A flat hollow-shaft motor turns its table on one crossed roller bearing, and this fixed post carries that bearing up from the base. Heights are from the mounting face: the base offers a 113 mm bore with its floor at 15 mm and can be drilled from below; the bearing, 100 mm bore and 20 mm wide, sits from 60 to 80 mm and wants a shoulder of 113 mm; above it a clamp ring of 84 mm bore, too narrow for screw heads, enters the bearing's bore down to 76.3 mm and ends at 86 mm. Two 4 mm dowels set the angles: one stands 5 mm up from the base's floor, 52 mm from the axis at 168.75°, and one hangs 5 mm below the clamp ring, 46 mm from the axis at 22.5°. Turning parts leave a 114 mm opening from 42 to 59 mm, a turning lip 83 mm across ends at 80 mm, and the hose passage through the middle is 80 mm. The post takes 8000 N downward with 240 N m of tilt, in a dry hall, and 500 are needed a year.

The post must hold the bearing square under tilt and leave the middle open, so it is a thick tube of C45, turned, with the seat ground and the whole nickel plated. Pilot, seat and bore are turned in one chucking, and the seat is then ground on a mandrel in the bore, which keeps them concentric.

The foot is 112.92 mm across, to slip into the base, and its upper end is the bearing's shoulder. The journal is 99.98 mm, so the ring slips on without adding preload. A relief groove clears the corner.

Eight M6 threads on a 98 mm circle take the tilt: 4 × 240 / (8 × 0.098) = 1.2 kN on the worst screw.

The clamp ring is drawn down by eight M4 screws from below. Their 8 mm counterbores run up to 49.5 mm, so 35 mm screws reach. Above them, 4.5 mm holes leave 1.7 mm of wall under the journal, and 1.4 mm at the relief groove. An 83 mm collar on top ends 0.5 mm under the turning lip. That gap holds back chips and coarse dirt from the bore; fine dust can pass it, and is left to the bearing's own seals.

CAD program (CadQuery, mm):

```python
"""Hub."""

import math
import cadquery as cq

BORE_D = 80
LEAD_IN = 0.5
BREAK = 0.3
METRIC = {2: (0.4, 1.6, 2.4), 3: (0.5, 2.5, 3.4), 4: (0.7, 3.3, 4.5), 5: (0.8, 4.2, 5.5), 6: (1, 5, 6.6), 8: (1.25, 6.8, 9)}
DRILL_POINT = 140
DRILL_PAST = 3.5
BASE_PILOT_PLAY = 0.08
LABYRINTH = 0.5
BEARING_ID = 100
BEARING_W = 20
BEARING_Z = 60
INNER_SHOULDER_D = 113
JOURNAL_D = BEARING_ID - 0.02
BEARING_TOP = BEARING_Z + BEARING_W
LIP_D = 83
FLOOR_Z = 15
HUB_TOP = 76
RELIEF_W = 2
RELIEF_DEPTH = 0.3
INNER_PCD = 92
INNER_SCREWS = 8
INNER_SEAT_Z = 49.5
INNER_BORE_D = 8
HUB_PCD = 98
HUB_SCREWS = 8
BASE_THREAD_DEPTH = 10
DOWEL_DEPTH = 6
DOWEL_SLIP_D = 4.1


def polar(r, angle):
    return r * math.cos(math.radians(angle)), r * math.sin(math.radians(angle))


def bolt_circle(pcd, count, start=0):
    return [polar(pcd / 2, start + 360 * k / count) for k in range(count)]


def drafted(height, angle):
    return height * math.tan(math.radians(angle))


INNER_AT = bolt_circle(INNER_PCD, INNER_SCREWS)
HUB_AT = bolt_circle(HUB_PCD, HUB_SCREWS, 22.5)
HUB_DOWEL_AT = polar(52, 168.75)
CLAMP_DOWEL_AT = polar(INNER_PCD / 2, 22.5)
HUB_OD = INNER_SHOULDER_D - BASE_PILOT_PLAY
HUB_COLLAR_Z = BEARING_TOP - LABYRINTH


def drill_depth(thread, depth):
    return math.ceil(depth + DRILL_PAST * METRIC[thread][0])


def blind_hole(d, depth, drill, drilled, angle=DRILL_POINT):
    """A hole into -z: tapped or reamed to d, and drilled on to the drill's point."""
    point = drafted(drill / 2, 90 - angle / 2)
    return (
        cq.Workplane("XZ")
        .polyline([(0, 0), (d / 2, 0), (d / 2, -depth), (drill / 2, -depth), (drill / 2, -drilled), (0, -drilled - point)])
        .close()
        .revolve(360, (0, 0, 0), (0, 1, 0))
    )


def tapped(thread, depth):
    return blind_hole(thread, depth, METRIC[thread][1], drill_depth(thread, depth))


def reamer_drill(d):
    return round(d - 0.2, 1)


def reamed(d, depth):
    return blind_hole(d, depth, reamer_drill(d), depth + 1)


def from_above(tool, point, z):
    return tool.translate((*point, z))


def from_below(tool, point, z):
    return tool.rotate((0, 0, 0), (1, 0, 0), 180).translate((*point, z))


def relief(d, z):
    """The relief groove at the shoulder of a seat: d is its larger diameter, z its lower edge."""
    return cq.Workplane("XY", origin=(0, 0, z)).circle(d / 2).circle(d / 2 - RELIEF_DEPTH).extrude(RELIEF_W)


flange = (
    cq.Workplane("XY", origin=(0, 0, FLOOR_Z))
    .circle(HUB_OD / 2)
    .extrude(BEARING_Z - FLOOR_Z)
    .edges("%CIRCLE")
    .chamfer(LEAD_IN)
)
journal = (
    cq.Workplane("XY", origin=(0, 0, BEARING_Z))
    .circle(JOURNAL_D / 2)
    .extrude(HUB_TOP - BEARING_Z)
    .faces(">Z")
    .edges()
    .chamfer(LEAD_IN)
)
lip = (
    cq.Workplane("XY", origin=(0, 0, HUB_TOP))
    .circle(LIP_D / 2)
    .extrude(HUB_COLLAR_Z - HUB_TOP)
    .faces(">Z")
    .edges()
    .chamfer(BREAK)
)

hub = flange.union(journal).union(lip).faces(">Z").workplane().hole(BORE_D)
hub = hub.faces(">Z").edges(cq.selectors.RadiusNthSelector(0)).chamfer(BREAK)
hub = hub.faces("<Z").edges(cq.selectors.RadiusNthSelector(0)).chamfer(LEAD_IN)
hub = hub.cut(relief(JOURNAL_D, BEARING_Z))

inner_holes = cq.Workplane("XY", origin=(0, 0, FLOOR_Z)).pushPoints(INNER_AT)
hub = hub.cut(inner_holes.circle(INNER_BORE_D / 2).extrude(INNER_SEAT_Z - FLOOR_Z))
hub = hub.cut(inner_holes.circle(METRIC[4][2] / 2).extrude(HUB_TOP - FLOOR_Z))

for at in HUB_AT:
    hub = hub.cut(from_below(tapped(6, BASE_THREAD_DEPTH), at, FLOOR_Z))

dowel_hole = reamed(DOWEL_SLIP_D, DOWEL_DEPTH)
hub = hub.cut(from_below(dowel_hole, HUB_DOWEL_AT, FLOOR_Z))
hub = hub.cut(from_above(dowel_hole, CLAMP_DOWEL_AT, HUB_TOP))

result = hub
```
